- A switchboard's front plate has a window for a breaker that may be added later. Until then the window must be shut from behind, so that nobody reaches live parts without a tool.
- Datum: the window's centre, on the plate's back.
- Window: 85 mm wide, 58 mm high.
- Two M4 studs stand on the plate's back at ±51 mm, at mid height, 8.5 mm long. Their lock nuts are 5 mm high.
- Room: a rail begins 66 mm to one side, and the plate's folded edges lie 61 mm above and below.
- A hand may push on it from the front with 50 N.
- The plate is earthed, and its studs with it. Steel that can be touched through the window must be earthed too.
- Indoors, 40 °C. 1,000 a year; a press die pays from 5,000.

A flat rectangle is enough here, since the studs already place and hold it. It measures 116 x 70 mm and laps the window by 15.5 mm at the sides, where the studs are, and by 6 mm above and below. The two holes are 4.5 mm, for M4.

A push from the front bends it away from the plate between its two nuts, 102 mm apart. In 1.5 mm steel, 50 x 102 / 4 = 1,275 N mm on a section modulus of 26 mm³ gives 49 MPa. It gives by about 0.3 mm, so no gap opens that a finger could enter. With the nut on, 2 mm of stud still shows.

A thousand a year don't pay for a die, so it is laser-cut from DC01. Tumbling takes off the burrs, and black powder protects it. The powder is masked under both nuts, so that bare steel meets them and the studs earth the blank. Whoever fits the breaker undoes two nuts and removes it.

CAD program (OpenSCAD, mm):

```openscad
// Window blank.

$fn = 96;

COVER_T = 1.5;
CLEAR_4 = 4.5;
WINDOW_BLANK = [116, 70];
WINDOW_BLANK_STUD = 51;
SIDES = [-1, 1];
eps = 0.01;

difference() {
    linear_extrude(COVER_T)
        square(WINDOW_BLANK, center = true);
    for (s = SIDES)
        translate([s * WINDOW_BLANK_STUD, 0, -eps])
            cylinder(d = CLEAR_4, h = COVER_T + 2 * eps);
}
```
